This part locks the gate of a carabiner: a quarter turn by hand frees it, and a spring turns it back. Heights are from the carabiner's middle, radii from the gate's axis.

- Gate: a 13 mm rod up to height 30. Below, it has a 14.2 mm neck from -14 to -3 and a 17.2 mm collar from -22.3 to -14.
- Torsion spring round the neck: 16.8 mm outside, 0.8 mm wire, with a straight leg at each end, 8 mm off the axis. One leg is held by the collar, on the side opposite the pin below.
- Nose of the bow: 5.4 mm thick, from height 19 up. It must pass out sideways when unlocked, and be blocked when locked.
- Heel of the bow: also 5.4 mm thick. A horn on it reaches height -15.7 when the gate opens.
- A 3 mm pin at height 25.5 stands out of the rod on one side to 10 mm: seen from above, a quarter turn anticlockwise from the nose's way out. It lies 1 mm off the axis, away from that way out. It can serve as a stop.
- An anchor bar of 15 mm must pass the opened gate.
- Gloves, rain, dust; 20,000 a year.

Everything here is round except what has to pass through it, so the sleeve is turned from C45, then milled, broached and zinc-plated.

The upper bore is 13.2 mm and runs on the rod. The lower part is bored to 17.4 mm, which houses the spring and runs over the collar. With 20 mm outside, that leaves 1.1 to 1.3 mm of wall, and the opened gate still clears 17.6 mm.

A 7.4 mm slot at the top lets the nose out, and a 6.4 mm slot at the bottom lets the horn in. Both are on one side, so one quarter turn lines them up together. Turned back, solid wall stands before the nose.

A notch in the top edge has two faces at right angles, offset to suit the pin, so the pin stops the sleeve after exactly 90° either way. A 1.5 mm keyway takes the spring's free leg, with a slit through the wall on the same line. The middle 27 mm is knurled for gloves.

CAD program (FreeCAD, mm):

```python
"""Carabiner sleeve."""

import FreeCAD as App
import Part
from FreeCAD import Vector

TANG_T = 5.4
NOSE_PIN_Y = 25.5
NOSE_PIN_D = 3
NOSE_PIN_X = -1  # from the gate's axis; the nose leaves toward +X, and the pin stands out toward +Y
GATE_D = 13
SLEEVE_D = 20
SLEEVE_ENDS = (-22.3, 28)
KNURL = (-10, 17)
TANG_SLOT = TANG_T + 1
NOSE_SLOT = TANG_T + 2
SLOT_ENDS = (-15, 17.5)
CHAMBER_D = 17.4
CHAMBER = (-14, -3)
KEYWAY_W, KEYWAY_R, SLIT_Y, SLIT_RUN = 1.5, 8.6, -5, 8.5  # for the legs of the sleeve's spring
NOTCH_Y = NOSE_PIN_Y - NOSE_PIN_D / 2 - 0.3
COIL_R = 8


def turned(profile):
    """A profile of (radius, height) corners, revolved."""
    points = [Vector(radius, 0, height) for radius, height in profile]
    face = Part.Face(Part.makePolygon(points + points[:1]))
    return face.revolve(Vector(0, 0, 0), Vector(0, 0, 1), 360)


def sleeve_profile():
    """The outside, from the hinge end; the band between is knurled."""
    (low, high), r = SLEEVE_ENDS, SLEEVE_D / 2
    return [(r - 0.6, low), (r - 0.2, low + 0.4), (r - 0.2, KNURL[0] - 0.5), (r, KNURL[0]), (r, KNURL[1]), (r - 0.2, KNURL[1] + 0.5), (r - 0.2, high)]


(low, high), r, bore = SLEEVE_ENDS, SLEEVE_D / 2, GATE_D / 2 + 0.1
sleeve = turned([(CHAMBER_D / 2, low), *sleeve_profile(), (bore, high), (bore, CHAMBER[1] + 0.2), (bore + 0.2, CHAMBER[1]), (CHAMBER_D / 2, CHAMBER[1])])

for z, width in zip((SLOT_ENDS[0] - 20, SLOT_ENDS[1]), (TANG_SLOT, NOSE_SLOT)):
    sleeve = sleeve.cut(Part.makeBox(width, r, 20, Vector(-width / 2, -1.5 * r, z)))

notch = Part.makeBox(SLEEVE_D, SLEEVE_D, 20, Vector(NOSE_PIN_X - NOSE_PIN_D / 2, -NOSE_PIN_X - NOSE_PIN_D / 2, NOTCH_Y))
keyway = Part.makeBox(KEYWAY_W, KEYWAY_R, 100, Vector(-KEYWAY_W / 2, -KEYWAY_R, -50))

x, y = KEYWAY_W / 2, -COIL_R
bottom, top = SLIT_Y - SLIT_RUN / 2, SLIT_Y + SLIT_RUN / 2
outline = [
    Part.LineSegment(Vector(x, y, bottom), Vector(x, y, top)),
    Part.Arc(Vector(x, y, top), Vector(0, y, top + x), Vector(-x, y, top)),
    Part.LineSegment(Vector(-x, y, top), Vector(-x, y, bottom)),
    Part.Arc(Vector(-x, y, bottom), Vector(0, y, bottom - x), Vector(x, y, bottom)),
]
slit = Part.Face(Part.Wire([edge.toShape() for edge in outline])).extrude(Vector(0, -r, 0))

result = sleeve.cut(notch).cut(keyway).cut(slit).removeSplitter()
Part.show(result)
```
